A mower's height-setting cup moves up and down in a drum, which is open below for assembly. One part must close that mouth after the cup is in.

Datum: the drum's lower face and axis; z up.

- Drum: six bosses for 3.5 mm thread-forming screws, at 88.4 mm radius, the first at 30°.
- Six inserts stand on this part, from 70 mm radius outward; their lower ends must be kept from tipping inward.
- Cup: 63 mm radius, passing through. At its lowest setting, ramps on it, up to 65.5 mm radius, come to rest here.
- Chassis: a ledge at z = −7 inside a wall of 93 mm radius, in which the drum must be centred.
- A sponge wiper, 60.5 to 70 mm in radius and 6 mm thick, lies on the ledge and needs pressing to about 4 mm.
- Load: 560 N downward from the cup when someone forces it.
- Wet clippings; 4,000 a year.

This ring is floor, end stop and wiper holder at once, so it needs stiffness in a thin space. Glass-filled PP gives that and does not swell in wet grass.

- The plate is 3 mm thick. Its underside at z = −3 leaves 4 mm above the ledge, which presses the wiper by a third.
- Its bore clears the cup by about 0.3 mm, so the ramps land on the inner 2 mm of a ledge 3.65 mm wide.
- A lip 2.6 mm high, just inside 70 mm radius, keeps the inserts' feet outward.
- A lower rim outside the wiper keeps the sponge in place and ends 0.3 mm above the ledge. Rim and lip also stiffen the plate.
- The outer radius of 92.3 mm centres the drum in the chassis with 0.8 mm of play a side.
- Without the chassis' ledge, six screws would share 560 N, 93 N each. The load acts 24 mm inside them, so bending of the plate is what to test. Test it in the chassis: once the plate has sagged 0.3 mm, its lower rim stands on the ledge, about 7 mm outside the ramps, and the ledge, not the screws, takes the rest of the load.

The part in CadQuery (millimetres):

```python
"""Drum ring. Closes the drum: the inserts stand on it, it ends the cup's way down and centres the drum in the chassis. Its lower rim holds the wiper, and stands just over the chassis' ledge.
Here z counts from the ground: the drum's lower face, z = 0 in the brief, lies at z = 157."""

import cadquery as cq

WALL = 3.0  # thickness of the plate
CLEAR = {2.9: 3.4, 3.5: 4.0, 4.2: 4.8, 4.8: 5.4}
DRUM_SEAT = [(64.5, 150), (93, 150), (94, 179.6), (131, 179.6), (144.5, 162), (154, 142)]
CUP_R = 63
CUP_BAND = 157
STARTS = 6
INSERT_R = 70
INSERT_BOTTOM = CUP_BAND
LIP_R, LIP_H = 67, 2.6  # inner radius and height of the lip that keeps the inserts against the drum's wall
RING_R, RING_SCREWS_R = 92.3, 88.4
WIPER_RADII = (60.5, 70)

top, bottom, rim, foot = INSERT_BOTTOM, INSERT_BOTTOM - WALL, WIPER_RADII[1] + 0.3, DRUM_SEAT[0][1] + 0.3
lip = [(INSERT_R - 0.2, top), (INSERT_R - 0.3, top + LIP_H - 1), (INSERT_R - 1, top + LIP_H), (LIP_R + 0.2, top + LIP_H), (LIP_R, top)]
ring = (
    cq.Workplane("XZ")
    .polyline([(CUP_R + 0.3, bottom), (rim, bottom), (rim + 0.1, foot), (rim + 2.3, foot), (rim + 2.4, bottom), (RING_R, bottom), (RING_R - 0.05, top), *lip, (CUP_R + 0.35, top)])
    .close()
    .revolve(360, (0, 0), (0, 1))
)
screws = (
    cq.Workplane("XY", origin=(0, 0, bottom))
    .polarArray(RING_SCREWS_R, 180 / STARTS, 360, STARTS)
    .circle(CLEAR[3.5] / 2)
    .extrude(WALL)
)

result = ring.cut(screws)
```
